In a computer for shaky places, the drive cage rides on rubber. This part joins the cage to its four lower grommets. Cage and drives weigh 3 kg, which makes 44 N at 1.5 g.

All positions are from the case's front left lower corner, x right, y back, z up. The grommets stand at x = 56 and 164, y = 45 and 175. Each has a 10 mm neck and a 1 mm groove at z = 6.2 to 7.2.

The cage comes down 11 mm behind its final place and is pushed forward. Its 1 mm floor then lies at z = 14 to 15. It has windows 16 mm wide and 14 mm long, centred at x = 80 and 135, whose rear edges end up at y = 72.5 and 132.5. These edges must be drawn down without rattle. The lowest drive lies over the windows, with its underside at z = 17. The cage's feet stand at z = 7.2 along x = 179 to 180. Its outer wall, x = 180, has M3 threads at y = 47.5 and 140.5, z = 13. Build rate: 3,000 a year.

The grommets' grooves fix the sheet at 1 mm. It is DX51D zinc-coated steel, turret punched and folded, with 10 mm holes for the necks. The plate spans x = 40 to 181 and y = 26 to 197.

Four tongues, 14 mm wide, are lanced out of the plate. Each rises rearward at 45 degrees by 9.3 mm and then runs level. As the cage slides forward, the rear edge of each window runs under the slope, which presses the floor down and takes up the play. No screws are needed under the drives, where no driver could reach.

On the open side, two lugs 15 mm wide stand up to z = 18 with 3.4 mm holes for the cage's two screws, which stop it sliding back. The left edge is turned up to z = 14, so the cage's floor rests on it there. The cage's feet stand on the plate at the other side.

The model, in FreeCAD:

```python
"""Damper plate."""

import math
import FreeCAD as App
import Part
from FreeCAD import Vector

T, SHELL_T, R = 1, 1.2, 1  # thicknesses, inside radius
BEND = T + R
RELIEF = 2
CLEAR = 3.4
CAGE_X = 180
CAGE_Z = (14, 150.6)
FOOT_Y = (47.5, 140.5)
FOOT_SCREW_Z = 13
PLATE_LUG_W = 15
PLATE_LUG_TOP = 18
DAMPER_NECK = 10
DAMPER_LOW = 5
PLATE_X, PLATE_Y, PLATE_Z = 40, (26, 197), SHELL_T + DAMPER_LOW
HOOK_PITCH = 60
HOOK_W = 14
HOOK_L = 23
HOOK_H = 9.3
HOOKS = [(x, y) for x in (80, 135) for y in (75, 75 + HOOK_PITCH)]
FLOOR_POSTS = [(x, y) for x in (56, 164) for y in (45, 175)]
FOOT_SCREWS = [(y, FOOT_SCREW_Z) for y in FOOT_Y]


def fold(section, width, radii):
    """Bent sheet of a given section, centred on its plane, with radii at the numbered corners."""
    body = Part.Face(Part.makePolygon(section + section[:1])).extrude(width)
    body.translate(width * -0.5)
    for corner, radius in radii.items():
        place = section[corner]
        bend = min(body.Edges, key=lambda e: e.CenterOfMass.distanceToPoint(place))
        body = body.makeFillet(radius, [bend])
    return body


edge, middle = CAGE_X + T, PLATE_Z + T / 2
top = PLATE_Z + T

plate_middle = sum(PLATE_Y) / 2
plate = fold(
    [
        Vector(PLATE_X, plate_middle, CAGE_Z[0]),
        Vector(PLATE_X, plate_middle, PLATE_Z),
        Vector(edge, plate_middle, PLATE_Z),
        Vector(edge, plate_middle, top),
        Vector(PLATE_X + T, plate_middle, top),
        Vector(PLATE_X + T, plate_middle, CAGE_Z[0]),
    ],
    Vector(0, PLATE_Y[1] - PLATE_Y[0], 0),
    {1: BEND, 4: R},
)
corners = [
    e for e in plate.Edges
    if e.BoundBox.XMin > edge - 0.1 and e.BoundBox.YLength < 0.1
]
plate = plate.makeFillet(3, corners)

lug = fold(
    [
        Vector(edge - 5, 0, PLATE_Z),
        Vector(edge, 0, PLATE_Z),
        Vector(edge, 0, PLATE_LUG_TOP),
        Vector(edge - T, 0, PLATE_LUG_TOP),
        Vector(edge - T, 0, top),
        Vector(edge - 5, 0, top),
    ],
    Vector(0, PLATE_LUG_W, 0),
    {1: BEND, 4: R},
)
corners = [
    e for e in lug.Edges
    if e.BoundBox.ZMin > PLATE_LUG_TOP - 0.1 and e.BoundBox.YLength < 0.1
]
lug = lug.makeFillet(3, corners)
for y in FOOT_Y:
    notch_w = PLATE_LUG_W + 2 * RELIEF
    notch = Part.makeBox(
        BEND + 1, notch_w, T, Vector(edge - BEND - 1, y - notch_w / 2, PLATE_Z)
    )
    plate = plate.cut(notch).fuse(lug.translated(Vector(0, y, 0)))

# tongues that catch the cage's floor
for x, y in HOOKS:
    plate = plate.cut(
        Part.makeBox(HOOK_W, HOOK_L, T, Vector(x - HOOK_W / 2, y - HOOK_L / 2, PLATE_Z))
    )
half = T / 2
miter = half * math.tan(math.radians(22.5))
hook_end = HOOK_L - HOOK_H * (math.sqrt(2) - 1)
hook = fold(
    [
        Vector(0, -1, -half),
        Vector(0, miter, -half),
        Vector(0, HOOK_H + miter, HOOK_H - half),
        Vector(0, hook_end, HOOK_H - half),
        Vector(0, hook_end, HOOK_H + half),
        Vector(0, HOOK_H - miter, HOOK_H + half),
        Vector(0, -miter, half),
        Vector(0, -1, half),
    ],
    Vector(HOOK_W, 0, 0),
    {1: T + half, 2: T - half, 5: T + half, 6: T - half},
)
for x, y in HOOKS:
    plate = plate.fuse(hook.translated(Vector(x, y - HOOK_L / 2, middle)))
plate = plate.removeSplitter()

for x, y in FLOOR_POSTS:
    plate = plate.cut(Part.makeCylinder(DAMPER_NECK / 2, T, Vector(x, y, PLATE_Z)))
for y, z in FOOT_SCREWS:
    plate = plate.cut(Part.makeCylinder(CLEAR / 2, T, Vector(CAGE_X, y, z), Vector(1, 0, 0)))

result = plate
Part.show(result)
```
